Two arms and a camera head stand on the mast of a lunar rover. The part wanted is the straight member between the mast's lower and upper end fittings.

- Each fitting has a round plug, 55.94 mm across and 35 mm long, that is bonded into the member. The shoulders on which its ends bear are 445 mm apart.
- It passes through a 61 mm hole in the torso's cover.
- A 6 mm cable runs inside.
- When the mast bows on Earth, it takes 250 N m of bending. Taken as even over the whole length, this may bend the upper end aside by 3 mm at most.
- Torque about its axis: 93 N m.
- Hard sun on one side, shadow on the other.
- Two a year.

The plugs call for a 56 mm bore and the shoulders for a 445 mm length. What remains to choose is the wall and the material, and stiffness settles both.

With a 2 mm wall the tube is 60 mm outside and just passes the cover's hole. In 6061 it bends aside by M L² / 2 E I = 250,000 × 445² / (2 × 69,000 × 153,400) = 2.3 mm, inside the 3 mm allowed. A 1 mm wall would give 4.9 mm. The stress is 250,000 / 5,114 = 49 MPa, so strength isn't the limit.

Drawn tube of 60 x 2 mm, only sawn to length, won't do: its bore can be out by 0.1 mm or more, and the plugs have just 0.06 mm of play across the diameter. So the member starts as 60 x 3 mm drawn tube, is bored through to 56 mm from both ends, within +0.03 / 0 mm over the 35 mm that take each plug, and is faced square to length. The ends bear on the shoulders, and the 0.03 mm gap round each plug is left for the adhesive. There are no holes: the bond carries the torque, and the cable runs in from the fittings.

The model, in CadQuery:

```python
"""Mast tube."""

import cadquery as cq

SLEEVE_TOP_Z = 900
MAST_D = 60
MAST_WALL = 2
SHOULDER_Z = 1440
FRAME_BOTTOM = -86
MAST_HEAD_T = 7

MAST_TUBE_Z = (SLEEVE_TOP_Z + 2, SHOULDER_Z + FRAME_BOTTOM - MAST_HEAD_T)

result = (
    cq.Workplane("XY")
    .circle(MAST_D / 2)
    .circle(MAST_D / 2 - MAST_WALL)
    .extrude(MAST_TUBE_Z[1] - MAST_TUBE_Z[0])
)
```
